A floor track for a travelling robot is built from welded sections, and each section rests on two of these lengthwise members. 2,400 are needed a year.

Positions are from the member's mid-length:
- Sections repeat every 1,998 mm. Lugs welded to the ends join one to the next, and their faces must stand 1 mm proud of the member.
- Two cross ties, each 200 mm wide, are welded underneath, centred at ±499.5 mm.
- A rail seat 70 mm wide is welded along the top. The rail's centre runs 15 mm outward of the member's centreline.
- Feet 70 mm high are welded to the outer flank above the ties. A rack ledge may be welded to the inner flank, reaching 30 mm down from the top.
- A runner block on the rail presses down with up to 23 kN, anywhere along the joined sections. At the track's ends it comes up to 400 mm past the middle of the last tie.
- Dry hall with wood dust.

The load sits off the centreline, so the member must resist twist as well as bending. A closed box does both, and gives flat flanks for feet and ledge. I choose stock S235 tube, 120 x 80 with an 8 mm wall: it welds well and needs only sawing.

Between ties 999 mm apart, 23 kN in the middle gives 5.7 kN m. The section modulus is about 68,000 mm³, so the stress is about 84 MPa; 400 mm past the last tie it is 135, against a yield of 235. Taken as a simple span it sags about 0.8 mm; the welded seat and the neighbouring spans reduce that.

The 120 mm width carries the whole 70 mm seat, even though it lies off centre. The length is 1,996 mm, which leaves 1 mm at each end for the lugs to stand proud. The saw cut therefore needs no machining. There are no holes, as everything is welded on.

The part in build123d (millimetres):

```python
"""Beam."""

from build123d import *

CUT = Mode.SUBTRACT
MODULE = 1998
BEAM_L = MODULE - 2  # the splice lugs stand proud of the sawn bars; their faces are milled after welding, and space the modules within 0.1
BEAM_W = 120
BEAM_H = 80
BEAM_WALL = 8
BEAM_R = 10

with BuildPart() as beam:
    with BuildSketch(Plane.XZ):
        RectangleRounded(BEAM_W, BEAM_H, BEAM_R)
        offset(amount=-BEAM_WALL, mode=CUT)
    extrude(amount=BEAM_L / 2, both=True)

result = beam.part
```
